- When a vehicle's lifting arm is down, its lower link lies on this crosspiece during travel.
- Datum: the vehicle's centre line, x across.
- The link's two side plates are 10 mm thick, at x ±175 to ±185. They bear through glued rubber pads, 190 mm long across the vehicle and 50 wide, centred at x ±125.
- Two welded posts of 50 mm square tube stand below at x ±120. Their height can be cut to suit.
- A switch tab, 40 mm wide and centred at x +180, is welded to one flank.
- Load: 536 kg of head, payload and link acts 1,660 mm from the arm's pivot; the rest is 1,270 mm from it. That is 6.9 kN, half on each side, and bumps may double it.
- Outdoors and in wet tunnels; painted with the frame.
- Quantity: 3 a year.

Each side plate presses with 3.45 kN, 60 mm outside its post's axis: 207 N m. A 50 x 50 x 3 square tube has a section modulus of about 7,800 mm³, so it works at about 26 MPa, and 53 on a bump. Mild steel is ample.

The 50 mm side matches both the posts and the pads, so the welds run along flush faces and the rubber is carried over most of its width. The tube's flat upright flank takes the tab's weld.

The length is 410. It has to reach past the switch tab, which ends at x 200, and 205 does so. The pads overhang the ends by 15 mm, outside the link's side plates, where they carry nothing.

The piece is sawn square and needs nothing else. Its ends stay open, so it needs no vent hole for welding.

The part in FreeCAD (millimetres):

```python
"""Rest beam. Origin in its middle; its length is drawn along z, which is the vehicle's x, and y is up."""

import FreeCAD as App
import Part
from FreeCAD import Vector

BAY_TUBE = (50, 3)
REST_L = 410


def rounded_bar(side, radius, length):
    """A square bar along z, centred on the origin, with its long edges rounded."""
    bar = Part.makeBox(side, side, length, Vector(-side / 2, -side / 2, -length / 2))
    long_edges = [e for e in bar.Edges if e.BoundBox.ZLength > length / 2]
    return bar.makeFillet(radius, long_edges)


side, wall = BAY_TUBE
outer = rounded_bar(side, 2 * wall, REST_L)
inner = rounded_bar(side - 2 * wall, wall, REST_L)

result = outer.cut(inner)
Part.show(result)
```
